A belt-drive motor with a brake above it hangs from this part in a robot's outer arm, 400 a year, and must slide 2 mm each way along x to tension the belt. From the motor's axis at the part's underside, the motor comes from below (60 flange, 50 pilot 3 high, four M5 on 70 at 45°), and the brake's mount from above has a 50 spigot 1.4 long and takes the motor's screws at 45°, 135° and 225°, while the belt leaves over the fourth. Three posts, 13 across with M4 threads, stand at (−42, 21), (−42, −21) and (43, −9), an M4 tension screw pushes toward −x at y −9 out of a lug that starts at x 55, the next motor begins at y −36, and the belt transmits 104 N at peak.

Motor and brake must share one axis, and the whole unit must slide. A flat plate of 5 mm S235 does both. The outline and slots are cut by laser; the pilot is then bored and the screw holes drilled in one set-up, and the plate is zinc plated.

- One 50 mm bore takes the motor's pilot from below and the brake mount's spigot from above. Together they need 3 + 1.4 = 4.4 mm, so 5 mm keeps them 0.6 apart.
- Three motor screws pass through clearance holes into the mount. The fourth has no mount above it, so its hole is tapped M5 in the plate.
- The slots are 4.5 mm wide with 4 mm of travel, for M4 screws on washers.
- The plate is as wide as the motor, 60 mm, and stays clear of the next one.
- Its front edge ends at x 51. With 2 mm of travel it still clears the lug, and it gives the tension screw a square face to push on.

CAD program (CadQuery, mm):

```python
"""Lift plate."""

from math import cos, radians, sin
import cadquery as cq

CLEAR = {3: 3.4, 4: 4.5, 5: 5.5, 6: 6.6, 8: 9.0, 10: 11.0}  # ISO 273 medium
LEAD_IN = 0.5

MOTOR_FLANGE, MOTOR_PILOT, MOTOR_PCD = 60, 50, 70
PLATE_T, PLATE_REAR, PLATE_FRONT, PLATE_SLIDE = 5, -50, 51, 2
PLATE_SLOTS = [(-42, 21), (-42, -21), (43, -9)]


def polar(r, angle):
    return (r * cos(radians(angle)), r * sin(radians(angle)))


def bolt_circle(pcd, count, start=0):
    return [polar(pcd / 2, start + k * 360 / count) for k in range(count)]


PLATE_TAPS = bolt_circle(MOTOR_PCD, 4, 45)
LIFT_PLATE_HOLES = PLATE_TAPS[:3]
LIFT_PLATE_TAP = PLATE_TAPS[3:]

plate = (
    cq.Workplane("XY")
    .center((PLATE_REAR + PLATE_FRONT) / 2, 0)
    .rect(PLATE_FRONT - PLATE_REAR, MOTOR_FLANGE)
    .extrude(PLATE_T)
    .edges("|Z")
    .fillet(4)
)

# A bore with a lead-in, from its mouth at the top
plate = (
    plate.faces(">Z")
    .workplane(origin=(0, 0, 0))
    .cskHole(MOTOR_PILOT, MOTOR_PILOT + 2 * LEAD_IN, 90)
)

plate = (
    plate.faces(">Z")
    .workplane(origin=(0, 0, 0))
    .pushPoints(PLATE_SLOTS)
    .slot2D(2 * PLATE_SLIDE + CLEAR[4], CLEAR[4])
    .cutThruAll()
)

plate = (
    plate.faces(">Z")
    .workplane(origin=(0, 0, 0))
    .pushPoints(LIFT_PLATE_HOLES)
    .hole(CLEAR[5])
)

plate = (
    plate.faces(">Z")
    .workplane(origin=(0, 0, 0))
    .pushPoints(LIFT_PLATE_TAP)
    .hole(5)
)

result = plate
```
